A pair of these rods joins a push cap to a floating print head. Heights are from the rod's lower end, cap up. The head's carrier slides on the rod in a 4.03 mm bronze bore, from 1.8 to 15.5 mm, and hangs on a retaining clip whose top must be at 1.6 mm. It floats up 2.5 mm, where the head meets the rod's end. A spring stands on the carrier's bush at 15.5 mm and pushes up, with 8.4 N at most, against a second clip whose underside is at 24.5 mm. That clip also ends the cap's upward travel against a fixed bush. Two fixed bushes, 4.00 mm bore, guide the rod over 25.6 mm as it moves 4 mm. The cap's 4.00 mm socket ends at 66.5 mm, and an M2.5 set screw holds the rod at 63.7 mm. Clips are 3.2 mm E-clips, 0.6 mm thick. The yearly need is 100.

Smooth sliding decides this part, since 8.4 N on a steel core of 3.2 mm is about 1 MPa. I use 303 stainless bar, which turns well and won't rust in the bushes, and grind the full length to 3.96 mm. That gives 0.04 mm of play in the fixed bushes and 0.07 mm in the carrier.

The rod is 66.5 mm long, to the end of the cap's socket. A shoulder at either clip would need thicker bar, turned down over most of its length, so one diameter runs right through and the clips sit in grooves 3.2 mm across and 0.65 mm wide. The lower groove starts at 1 mm. The upper one ends at 25.1 mm, because its clip is pushed upward.

A third groove, 2.7 mm wide about 63.7 mm, takes the set screw's tip, so the cap can't pull off and no burr spoils the socket. Both ends have 0.3 mm chamfers.

The part in FreeCAD (millimetres):

```python
"""Plunger rod."""

import FreeCAD as App
import Part
from FreeCAD import Vector

SHAFT_D = 3.96
CLIP_GROOVE = 3.2
CLIP_T = 0.6
GROOVE_PLAY = 0.05
HEAD_SPRING = (0.6, 6, 5, 11.6, 9)
FLOAT = 2.5
HEAD_Z = 2.5
HEAD_H = 8
CARRIER_Z = HEAD_Z + HEAD_H
CARRIER_H = 10
ROD_TAIL = 1
ROD_TOP = 79.5
ROD_Z = CARRIER_Z + FLOAT
SLEEVE_HEAD = (7.5, 8)
FLOAT_Z = CARRIER_Z + CARRIER_H + SLEEVE_HEAD[1]
COLLAR_Z = FLOAT_Z + HEAD_SPRING[4]
GRUB_Z = 76.7
GRUB_GROOVE = 2.7


def clip_groove(z, width=CLIP_T + GROOVE_PLAY):
    return [(SHAFT_D, z), (CLIP_GROOVE, z), (CLIP_GROOVE, z + width), (SHAFT_D, z + width)]


ROD_L = ROD_TOP - ROD_Z
PLUNGER_ROD = [(SHAFT_D - 0.6, 0), (SHAFT_D, 0.3), *clip_groove(ROD_TAIL), *clip_groove(COLLAR_Z - GROOVE_PLAY - ROD_Z),
               *clip_groove(GRUB_Z - GRUB_GROOVE / 2 - ROD_Z, GRUB_GROOVE), (SHAFT_D, ROD_L - 0.3), (SHAFT_D - 0.6, ROD_L)]
profile = PLUNGER_ROD
bore_d = 0

points = [Vector(bore_d / 2, 0, profile[0][1]), *[Vector(d / 2, 0, z) for d, z in profile], Vector(bore_d / 2, 0, profile[-1][1])]
face = Part.Face(Part.makePolygon(points + [points[0]]))
piece = face.revolve(Vector(0, 0, 0), Vector(0, 0, 1), 360)

result = piece
Part.show(result)
```
